The hollow root of a rubber finger is enclosed by metal on all sides. This part goes inside it, makes it airtight and lets air through. It is pushed in by hand and reused when the finger is changed.

From the root's open end, downward:

- Socket: 24.6 mm deep from front to back, 19.8 mm wide at the front and 17.7 mm at the back, corner radii 3 and 1.5 mm; straight down to 16.8 mm but for a lead-in at the mouth, 0.8 mm high and 0.8 mm wide on every side; then narrowing. The rubber is 2.2 mm thick, but 4.2 mm at a heel outside the front wall, 16 mm wide and 3 mm high, which lies in a slot of the metal with its middle 2.8 mm down.
- Air enters by a 4.5 mm eye in the front wall, 10.3 mm down. A bead outside it must be pressed on the metal.
- Above the end, the metal roof leaves 2.4 mm at the front and 1.5 mm at the back.
- At the front the metal has a recess 27 mm across, 2.6 mm deep and 1.9 mm high, starting 0.2 mm below the end.

Pressure runs from -80 to 120 kPa. It must not go in back to front. Yearly quantity: 12,000.

Sealing calls for squeeze all round, so a band 4.5 mm high stands up to 0.44 mm proud of the socket on every side and compresses the 2.2 mm wall by up to 20 per cent. The socket's lead-in takes the band's top 0.8 mm, so 3.7 mm of it squeeze in full. At the heel the rubber is 4.2 mm thick, and 0.41 mm is only 10 per cent; silicone of 55 Shore A, with a modulus of about 2.5 MPa, still presses there with 0.25 MPa, twice the air's 0.12 MPa. Below the band the shank has about 0.5 mm of play on every side and slides in easily. Two 10 mm wide lands, front and back, carry the squeeze down past the eye, where the draft leaves 0.33 mm, and press its bead on the metal.

Acetal is stiff, slippery and indifferent to water, and 12,000 a year pay for an injection mould. The mould parts at the rim of the head, so no flash crosses the band. A side pin cores the port, which at 5 mm is wider than the eye, so a small offset does not choke it.

The body is a hollow bung with shank walls of about 1.5 mm, open toward the finger. Its sloping head fills the space under the roof and cannot rise. Two ears, 25.6 mm across, fit the front recess only, which keeps the port behind the eye. They leave 0.7 mm at each end for the gate's scar.

CAD program (CadQuery, mm):

```python
"""Air insert. A bung, open toward the finger. Its band seals the root's top, and its lands press the eye on the block; its head lies under the cap's roof, and its ears let it fit one way only.

The block is the metal in front of the root, the cap the metal round the rest of it and above. z = 0 lies 11.7 mm above the root's open end; y = 0 is the block's face, and the insert lies at -y. What section() calls back is the side at y = 0, the brief's front."""

import math
import cadquery as cq

FINGER_WIDTH = 24
FINGER_DEPTH = 28
CROWN_WIDTH = 22
PAD_THICK = 4.6
ROOM_R, ROOM_EDGE_R = 3, 1.5  # the socket's corners, near y = 0 and far from it
ROOT_LENGTH, ROOT_DEPTH, ROOT_R = 25.3, 29, 3  # with the insert's head the root is 27.7 long
ROOT_WALL = 2.2
SOCKET_LEAD = 0.8
BLOCK_HEIGHT = 37
PORT_Z = -22
CAP_DEPTH = 31
CAP_ROOF = -9.3  # inside, at y = 0
POCKET_DRAFT = 1.8
POCKET_R = 2
SQUEEZE = 0.2  # of the root's wall, under the insert's band and lands
BAND_HEIGHT, BAND_RAMP, LAND_WIDTH = 4.5, 2.5, 10
INSERT_LENGTH, INSERT_WALL, INSERT_LEAD, INSERT_DRAFT, INSERT_PLAY = 18, 1.8, 0.8, 0.6, 0.4
INSERT_PORT_D, HEAD_PLAY, HEAD_DRAFT = 5, 0.3, 5
EAR_SPAN, EAR_DEEP, EAR_HIGH, EAR_PLAY = 25.6, 2.4, 1.5, 0.2  # two ears key the head in the cap's recess, and keep the port behind the eye


def tan(degrees):
    return math.tan(math.radians(degrees))


ROOT_TOP = ROOT_LENGTH - BLOCK_HEIGHT


def half_width(deep):
    return FINGER_WIDTH / 2 - (FINGER_WIDTH - CROWN_WIDTH) / 2 * (deep - PAD_THICK) / (FINGER_DEPTH - PAD_THICK)


def section(back, front, inset, back_r, front_r):
    """The finger's tapered section between two depths, so far inside its sides."""
    back_x, front_x = half_width(back) - inset, half_width(front) - inset
    corners = [(-back_x, -back), (-front_x, -front), (front_x, -front), (back_x, -back)]
    return (
        cq.Sketch()
        .face(cq.Wire.makePolygon([cq.Vector(x, y, 0) for x, y in corners], close=True))
        .vertices(">Y")
        .fillet(back_r)
        .reset()
        .vertices("<Y")
        .fillet(front_r)
        .reset()
    )


def socket_plan(grown):
    """Plan of the socket in the finger's root."""
    wall = ROOT_WALL - grown
    return section(wall, ROOT_DEPTH - wall, wall, ROOM_R + grown, ROOM_EDGE_R + max(grown, 0))


INSERT_BOTTOM = ROOT_TOP - INSERT_LENGTH
ROOF = cq.Plane((0, 0, CAP_ROOF), (1, 0, 0), (0, -tan(POCKET_DRAFT), 1))


def insert_body(*levels, draft=INSERT_DRAFT):
    """The socket's plan, lofted through levels (z, grown) and drafted toward the open end."""
    plans = [
        socket_plan(grown - (ROOT_TOP - z) * tan(draft)).moved(cq.Location(cq.Vector(0, 0, z)))
        for z, grown in levels
    ]
    return cq.Workplane("XY").placeSketch(*plans).loft(ruled=True)


def insert_port():
    """The insert's hole behind the finger's eye."""
    return cq.Workplane(
        obj=cq.Solid.makeCone(
            INSERT_PORT_D / 2 + 0.15,
            INSERT_PORT_D / 2,
            ROOT_WALL / 2 + INSERT_WALL + 1,
            cq.Vector(0, -ROOT_WALL / 2, PORT_Z),
            cq.Vector(0, -1, 0),
        )
    )


band, land_end, hollow, tight = ROOT_TOP - BAND_HEIGHT, PORT_Z - LAND_WIDTH / 2, -INSERT_PLAY - INSERT_WALL, SQUEEZE * ROOT_WALL
lands = insert_body((land_end - BAND_RAMP, -2 * INSERT_PLAY), (land_end, tight), (band, tight)).intersect(
    cq.Workplane("XY").rect(LAND_WIDTH, 2 * CAP_DEPTH).extrude(-BLOCK_HEIGHT)
)
room = (
    insert_body((INSERT_BOTTOM, hollow), (ROOT_TOP, hollow), draft=-INSERT_DRAFT)
    .faces(">Z")
    .edges()
    .fillet(INSERT_WALL / 3)
)

# Head
plans = []
for rise in (0, CAP_ROOF - ROOT_TOP):
    less = HEAD_PLAY + rise * tan(HEAD_DRAFT)
    plan = section(less, ROOT_DEPTH - less, less, POCKET_R, ROOT_R)
    plans.append(plan.moved(cq.Location(cq.Vector(0, 0, ROOT_TOP + rise))))
head = (
    cq.Workplane("XY")
    .placeSketch(*plans)
    .loft(ruled=True)
    .cut(cq.Workplane(ROOF).rect(2 * CAP_DEPTH, 2 * CAP_DEPTH).extrude(CAP_DEPTH))
    .faces(">Z")
    .edges()
    .chamfer(INSERT_LEAD)
)

# Ears
ears = (
    cq.Workplane("XY", origin=(0, -HEAD_PLAY - EAR_DEEP / 2, ROOT_TOP))
    .placeSketch(cq.Sketch().rect(EAR_SPAN, EAR_DEEP - 2 * HEAD_PLAY).vertices().fillet(2 * EAR_PLAY).reset())
    .extrude(EAR_HIGH, taper=HEAD_DRAFT)
)

# Nose, shank and band
shank = insert_body(
    (INSERT_BOTTOM, -INSERT_PLAY - INSERT_LEAD),
    (INSERT_BOTTOM + INSERT_LEAD, -INSERT_PLAY),
    (band - BAND_RAMP, -INSERT_PLAY),
    (band, tight),
    (ROOT_TOP, tight),
)
under_head = cq.selectors.BoxSelector(
    (-10.6, -28, ROOT_TOP - 0.1), (10.6, -1, ROOT_TOP + 0.1), boundingbox=True
)
result = (
    head.union(ears)
    .union(shank)
    .edges(under_head)
    .fillet(SOCKET_LEAD / 2)
    .union(lands)
    .cut(room)
    .cut(insert_port())
)
```
